A Bluetooth module on a robot's circuit board has to be screened from the brushed motors nearby, without its aerial being covered.

Measure from the middle of the module's pin row, on the board's face. The module is 15.5 mm wide and 4.5 mm high over its chips. It reaches 35.7 mm to the left, and the last 6 mm of that are the aerial. The board is 1.6 mm thick and has four 1.3 mm plated holes for this part: 27.5 mm left and 16.5 mm right of the datum, 8.8 mm to the front and to the rear. They are soldered along with the other parts. A row of soldered pins begins 11 mm in front of the datum. No load apart from fingers. Indoors, 300 a year.

It has to be soldered in, so I use nickel silver, which takes solder bare and needs no plating. At 0.4 mm the sheet folds easily and is stiff enough for fingers. The blank is laser-cut, bent twice on the brake and tumbled to take off the burrs.

The result is a channel 48 mm long, 18 wide and 5.4 high, open at both ends. Inside it is 5.0 mm high and 17.2 wide, which clears the chips by 0.5 mm and the module's sides by about 0.8. Its left end stops just short of the aerial, which stands out in the open. The right end runs past the module to take in the second pair of holes.

Each long wall rests on the board and has two legs, 1 mm wide and 2.6 long. They pass through the board with 1 mm left for the solder, and their chamfered tips find the holes.

CAD program (FreeCAD, mm):

```python
"""Bluetooth cover.

The origin is the middle of the cover on the board's face, 5.5 mm left of the middle of the module's pin row.
x runs to the right, y to the rear, z up.
"""

import math

import FreeCAD as App
import Part
from FreeCAD import Vector

SIDES = (-1, 1)
PIN_PITCH = 2.54
COVER_L = 48
COVER_W = 18
COVER_H = 5.4
COVER_T = 0.4
COVER_R = 0.4
COVER_LEG = (1, 2.6)
COVER_LEG_SPAN = 44
COVER_BEND = COVER_R + COVER_T


def row(count, pitch=PIN_PITCH):
    """Evenly spaced places along x, here for the legs."""
    return [(i - (count - 1) / 2) * pitch for i in range(count)]


def cover_wall():
    """The flat of a long wall with its two solder legs, in x and z."""
    width, length = COVER_LEG
    c = width / 4
    top = COVER_H - COVER_BEND
    points = [(-COVER_L / 2, top), (-COVER_L / 2, 0)]
    for x in row(2, COVER_LEG_SPAN):
        points += [
            (x - width / 2, 0),
            (x - width / 2, c - length),
            (x - width / 2 + c, -length),
            (x + width / 2 - c, -length),
            (x + width / 2, c - length),
            (x + width / 2, 0),
        ]
    points += [(COVER_L / 2, 0), (COVER_L / 2, top), points[0]]
    return Part.Face(Part.makePolygon([Vector(x, 0, z) for x, z in points]))


def cover_roof():
    """The section of the roof and both bends, at the left end."""
    y = COVER_W / 2 - COVER_BEND
    z = COVER_H - COVER_BEND

    def point(side, radius, angle):
        a = math.radians(angle)
        return Vector(-COVER_L / 2, side * (y + radius * math.cos(a)), z + radius * math.sin(a))

    def bend(side, radius, angles):
        return Part.Arc(*[point(side, radius, a) for a in angles]).toShape()

    def line(start, end):
        return Part.LineSegment(point(*start), point(*end)).toShape()

    up, down = (0, 45, 90), (90, 45, 0)
    return Part.Face(Part.Wire([
        bend(1, COVER_BEND, up),
        line((1, COVER_BEND, 90), (-1, COVER_BEND, 90)),
        bend(-1, COVER_BEND, down),
        line((-1, COVER_BEND, 0), (-1, COVER_R, 0)),
        bend(-1, COVER_R, up),
        line((-1, COVER_R, 90), (1, COVER_R, 90)),
        bend(1, COVER_R, down),
        line((1, COVER_R, 0), (1, COVER_BEND, 0)),
    ]))


cover = cover_roof().extrude(Vector(COVER_L, 0, 0))  # roof and both bends
for side in SIDES:
    wall = cover_wall().translated(Vector(0, -side * COVER_W / 2, 0))
    cover = cover.fuse(wall.extrude(Vector(0, side * COVER_T, 0)))

result = cover.removeSplitter()
Part.show(result)
```
